In a robot vacuum, clean air leaves the filter through a wide, flat port and must reach the eye of a fan. Design the open channel between them; a separate lid 2.4 thick is welded on top. 50,000 a year.

Datum: the fan's axis at the rim of its housing, z up.

- Fan housing: open on top, a spiral of about 33 to 35 mm radius with a 1.7 wall, which also needs closing. Its straight outlet, from y -35.5 to -18, ends at x 38. The impeller's blades end at z -0.7 and its eye is 26 across. Screws of 2.2 mm go in at (26.5, 24), (-35.8, 8.5) and (33, -14.2).
- Port: 92 wide, from z 12 to 17, centred on x -6, in a wall at y -82. A foam frame 4.5 thick and 3 wide lies round it and should be squeezed by about a quarter.
- Ceiling at z 20; a circuit board begins at y 26.5, with its underside at z 12. Below, the roof of the brush roller's chamber reaches z -0.3 from the port's wall to about y -59.

The suction is 1,200 Pa.

The fan's housing needs a lid and the channel needs a floor, so I make them one ABS moulding. That saves a piece and a joint that could leak.

The floor is a 1.8 mm plate with the spiral's outline and three screw ears. Its hole narrows from 27.6 to 26 mm downward, so air enters the impeller over a slope instead of a sharp edge.

From there the channel widens to 102 mm at the port. Its mouth is 92 x 5, or 460 mm², close to the eye's 531 mm², so neither end throttles the other much. The end face stands about 3.4 mm from the wall and squeezes the foam by a quarter.

The walls are 1.8 mm thick and end at z 17, so the lid still clears the ceiling. Even as a free wall 15.2 high, 1,200 Pa stresses them to only 0.3 MPa. Inside corners are rounded 0.9, and everything draws upward or downward without slides.

CAD program (FreeCAD, mm):

```python
"""Duct. Its floor is the lid of the fan housing too.
The origin is on the fan's axis, but z counts from the floor under the robot: the housing's rim is at z = 43.
FAN_AT and DUCT_END are measured from the robot's centre."""

import FreeCAD as App
import Part
from FreeCAD import Vector
from math import acos, asin, atan2, cos, degrees, dist, radians, sin, tan

DRAFT = 0.6
SMALL_CORNER = 0.9
SMALL_BOSS = 5
SMALL_CLEAR = 2.5
OUTLET = (46, 55, 60)
GASKET_WEB = 3
PLATE = 1.8
FAN_AT = (6, 13.5)
FAN_INLET = 26
FAN_TOP = 43
FAN_WALL = 1.7
DUCT_TOP = 60
DUCT_END = -65.2
VOLUTE = (32.5, 34.5, 1, -18, 38)               # the spiral's two radii and their offset, the tongue, the outlet's end
DUCT_SCREWS = [(26.5, 24), (-35.8, 8.5), (33, -14.2)]

# An outline is a list of sides (start, centre, turn), anticlockwise. A straight side has no centre.


def polar(r, angle, about=(0, 0)):
    return about[0] + r * cos(radians(angle)), about[1] + r * sin(radians(angle))


def belt(*circles):
    """The outline of a belt round circles (x, y, r), given anticlockwise."""
    pairs = list(zip(circles, circles[1:] + circles[:1]))
    sides = [degrees(atan2(b[1] - a[1], b[0] - a[0]) - acos((a[2] - b[2]) / dist(a[:2], b[:2]))) for a, b in pairs]
    outline = []
    for a, before, side in zip(circles, sides[-1:] + sides, sides):
        outline.append((polar(a[2], before, a), a[:2], (side - before) % 360))
        outline.append((polar(a[2], side, a), None, 0))
    return outline


def closed(faces, z0, z1):
    """The solid within the side faces, with flat ends at z0 and z1."""
    edges = [e for face in faces for e in face.Edges if not e.Degenerated]
    ends = [Part.Face(Part.Wire([e for e in edges if abs(e.CenterOfMass.z - z) < 1e-5])) for z in (z0, z1)]
    skin = Part.makeCompound(faces + ends)
    skin.sewShape()
    solid = Part.makeSolid(skin.Shells[0])
    if solid.Volume < 0:
        solid.reverse()
    return solid


def drafted(outline, z0, z1, draft=DRAFT):
    """The outline at z0, drawn in by the draft on its way to z1."""
    first = outline(0)
    last = outline(abs(z1 - z0) * tan(radians(draft)))
    near = [Vector(side[0][0], side[0][1], z0) for side in first]
    far = [Vector(side[0][0], side[0][1], z1) for side in last]
    faces = []
    for i, (start, centre, turn) in enumerate(first):
        if centre:
            line = Part.makeLine(near[i], far[i])
            faces.append(line.revolve(Vector(centre[0], centre[1], 0), Vector(0, 0, 1 if turn > 0 else -1), abs(turn)))
        else:
            j = (i + 1) % len(first)
            faces.append(Part.Face(Part.makePolygon([near[i], near[j], far[j], far[i], near[i]])))
    return closed(faces, z0, z1)


def rounded(outline, z0, z1, inset, corner):
    """A drafted belt whose edge at z1 is rounded by corner: its section is swept round the belt."""
    first = outline(inset)
    last = outline(inset + abs(z1 - z0) * tan(radians(DRAFT)))
    half = radians(90 + DRAFT) / 2
    faces = []
    for i, (start, centre, turn) in enumerate(first):
        near = Vector(start[0], start[1], z0)
        far = Vector(last[i][0][0], last[i][0][1], z1)
        wall = (near - far).normalize()
        inward = Vector(far.x - near.x, far.y - near.y, 0).normalize()
        middle = (wall + inward).normalize()
        a = far + wall * (corner / tan(half))
        b = far + inward * (corner / tan(half))
        m = far + middle * (corner / sin(half) - corner)
        for edge in (Part.makeLine(near, a), Part.Arc(a, m, b).toShape()):
            if centre:
                faces.append(edge.revolve(Vector(centre[0], centre[1], 0), Vector(0, 0, 1), turn))
            else:
                end = first[(i + 1) % len(first)][0]
                faces.append(edge.extrude(Vector(end[0] - start[0], end[1] - start[1], 0)))
    return closed(faces, z0, z1)


def spiral(inset):
    """The volute's outline, with its outlet toward +x. The inset goes round the tip of the tongue."""
    small, large, offset, tongue, outlet = VOLUTE
    small, large, tongue = small + FAN_WALL, large + FAN_WALL, tongue + FAN_WALL
    start = degrees(asin((tongue - offset) / small))
    tip = polar(small, start, (0, offset))
    return [
        (polar(small - inset, start, (0, offset)), (0, offset), 90 - start),
        ((0, offset + small - inset), (0, -offset), 180),
        ((0, -offset - large + inset), None, 0),
        ((outlet - inset, -offset - large + inset), None, 0),
        ((outlet - inset, tip[1] - inset), None, 0),
        ((tip[0], tip[1] - inset), tip, start - 90),
    ]


def duct_outline(inset):
    x, y = OUTLET[0] + GASKET_WEB + 1, DUCT_END - FAN_AT[1] + 3
    return belt((0, 0, FAN_INLET / 2 + 6 - inset), (-x - FAN_AT[0], y, 3 - inset), (x - FAN_AT[0], y, 3 - inset))


def duct_mouth(inset):
    y = DUCT_END - FAN_AT[1]
    x0, x1 = -OUTLET[0] - FAN_AT[0] + inset, OUTLET[0] - FAN_AT[0] - inset
    y0, y1 = y - 1 + inset, y + 3 - inset
    return [(point, None, 0) for point in ((x0, y0), (x1, y0), (x1, y1), (x0, y1))]


floor = FAN_TOP + PLATE
duct = drafted(duct_outline, floor - 0.5, DUCT_TOP)

# The plate, with a fillet round the root of the duct
slab = Part.makeBox(200, 200, PLATE + 1, Vector(-100, -100, FAN_TOP - 1))
rooted = slab.fuse(duct).removeSplitter()
root = [e for e in rooted.Edges if abs(e.CenterOfMass.z - floor) < 1e-4 and e.Length < 150]
rooted = rooted.makeFillet(SMALL_CORNER, root)
plate = rooted.common(drafted(spiral, FAN_TOP, DUCT_TOP))

boss = (SMALL_BOSS + 1) / 2
bosses = [Part.makeCone(boss, boss - PLATE * tan(radians(DRAFT)), PLATE, Vector(x, y, FAN_TOP)) for x, y in DUCT_SCREWS]
part = plate.multiFuse(bosses + [drafted(duct_outline, FAN_TOP, floor - 0.5, 0), duct]).removeSplitter()

part = part.cut(rounded(duct_outline, DUCT_TOP, floor, 1.8, SMALL_CORNER))
part = part.cut(drafted(duct_mouth, DUCT_TOP, OUTLET[1]))

inlet = (FAN_INLET + 1.6) / 2
part = part.cut(Part.makeCone(inlet - PLATE * tan(radians(24)), inlet, PLATE, Vector(0, 0, FAN_TOP)))
for x, y in DUCT_SCREWS:
    part = part.cut(Part.makeCylinder(SMALL_CLEAR / 2, PLATE, Vector(x, y, FAN_TOP)))

result = part.removeSplitter()
Part.show(result)
```
